The controls of a weighing machine are wired on the bench and then go into the cabinet as one unit. This part carries them. It stays dry behind a sealed door.

Datum: centre of the four M6 bosses that it is screwed to.

- Bosses at 430 mm across and 510 mm up
- The cabinet's door opening is 496 mm wide
- Other devices begin 330 mm above the datum
- Two 400 mm DIN rails, each with M4 screws 370 mm apart; units up to 130 mm tall on the lower one and 100 mm on the upper
- One wiring duct, 400 mm long and 30 mm high, with the same screws
- One circuit board, 140 x 90 mm, held at six points: three columns 65 mm apart, two rows 80 mm apart
- About 4.5 kg of equipment; every unit is fitted from the front
- 60 a year

A dry plate with 4.5 kg on it needs neither stainless nor folds, so it is flat 2 mm galvanised steel, laser-cut and drilled.

It measures 460 x 540 mm. That puts the boss holes 15 mm from the edges and lets the plate pass the door opening with 18 mm on each side. Its top edge stays 60 mm below the devices above.

From the bottom up come the tall units on a rail at -170 mm, the duct at -75, the board at +30 and the second rail at +170. The four heights add up to 350 mm, which leaves 190 mm for wires between them and at the edges.

Rails and duct screw into clinched M4 nuts and the board stands on clinched standoffs, since 2 mm sheet holds too little thread. No nut has to be held from behind.

CAD program (OpenSCAD, mm):

```openscad
// Backplate.

$fn = 96;

PAIR = [-1, 1];
SHEET = 2;
CLINCH_4 = 5.4;
BACKPLATE = [460, 540];
CORNER_R = 6;
BOSSES = [430, 510];
BOSS_HOLE = 6.6;
DIN_V = [-170, 170];
DIN_SCREWS = 370;
DUCT_V = -75;
BOARD = [140, 90];
BOARD_AT = [0, 30];
BOARD_SCREWS = [BOARD[0] / 2 - 5, BOARD[1] - 10];
BOARD_HOLE = 4.2;

module grid(pitch, nx, ny) {
    for (i = [0 : nx - 1], j = [0 : ny - 1])
        translate([(i - (nx - 1) / 2) * pitch[0], (j - (ny - 1) / 2) * pitch[1]])
            children();
}

translate([0, 0, -SHEET])
    linear_extrude(height = SHEET)
        difference() {
            offset(r = CORNER_R)
                offset(delta = -CORNER_R)
                    square(BACKPLATE, center = true);

            grid(BOSSES, 2, 2)
                circle(d = BOSS_HOLE);

            for (s = PAIR, v = concat(DIN_V, [DUCT_V]))
                translate([s * DIN_SCREWS / 2, v])
                    circle(d = CLINCH_4);

            translate(BOARD_AT)
                grid(BOARD_SCREWS, 3, 2)
                    circle(d = BOARD_HOLE);
        }
```
